- What the hand holds on the crank of a grain mill; it spins while the crank goes round 25 times a minute.
- It runs on a steel pin, 9 mm across. The datum is the pin's inner shoulder, 14 mm across, with a 0.6 mm fillet where the pin leaves it; a 12 mm washer closes the other end 80 mm away.
- The hand pushes sideways with up to 144 N.
- Hands are often wet, and the grip is washed with the crank. It can't be taken off.
- Yearly number: 50,000.

Wood feels dry and warm in a wet hand, and it runs on a steel pin without a bush. I use beech, turned from a dowel with the grain along the axis, drilled and varnished.

The length is 79 mm, which gives a hand most of its width and leaves 1 mm of end play between shoulder and washer. The bore is 9.5 mm, so that the grip still turns when the wood swells a little. A sharp mouth at the shoulder would ride up the pin's fillet and lose up to 0.6 mm of the end play, so the mouth is countersunk, 1 mm deep at 45°. Even where the bore lies against the pin, the mouth then stands 1 mm off the pin's side, and the fillet reaches out only 0.6 mm.

The outline swells to about 22 mm toward the outer end, where the palm pushes, and narrows to about 14 mm nearer the crank for the first finger. Large blend radii leave no edges along the outline, and the outer rims of both ends, which would rub the hand if they were sharp, are rounded by 0.5 mm in the turning. Both ends are slightly wider than the shoulder and the washer that they run against. The price of the slim shape is a thin wall around the bore, 2.2 mm at the neck and about 2 mm at the outer end, where the rounding leaves 1.7 mm at the face: the places to watch for splits if the crank is dropped.

The model, in FreeCAD:

```python
"""Grip."""

import math

import FreeCAD as App
import Part
from FreeCAD import Vector

GRIP_L = 79
GRIP_BORE = 9.5
MOUTH_SINK = 1  # at 45°, clears the fillet at the pin's shoulder
RIM_R = 0.5  # on the outer rims of both ends
GRIP, GRIP_BLENDS = [(7.8, 0), (9, 5.5), (6.2, 23.5), (13, 53.5), (6.8, GRIP_L)], [15, 45, 75]  # radius and length of the corners


def blend_arc(before, corner, after, radius):
    to_before = (before - corner).normalize()
    to_after = (after - corner).normalize()
    half = to_before.getAngle(to_after) / 2
    reach = radius / math.tan(half)
    middle = (to_before + to_after).normalize() * (radius / math.sin(half) - radius)
    return Part.Arc(corner + to_before * reach, corner + middle, corner + to_after * reach)


def grip_outline():
    bore_top = Vector(GRIP_BORE / 2, 0, GRIP_L)
    bore_bottom = Vector(GRIP_BORE / 2, 0, MOUTH_SINK)
    mouth = Vector(GRIP_BORE / 2 + MOUTH_SINK, 0, 0)
    points = [mouth, *[Vector(r, 0, z) for r, z in GRIP], bore_top]

    edges = []
    start = mouth
    for before, corner, after, blend in zip(
        points, points[1:], points[2:], [RIM_R, *GRIP_BLENDS, RIM_R]
    ):
        arc = blend_arc(before, corner, after, blend)
        edges += [Part.LineSegment(start, arc.StartPoint).toShape(), arc.toShape()]
        start = arc.EndPoint
    edges += Part.makePolygon([start, bore_top, bore_bottom, mouth]).Edges
    return Part.Face(Part.Wire(edges))


result = grip_outline().revolve(Vector(0, 0, 0), Vector(0, 0, 1), 360)
Part.show(result)
```
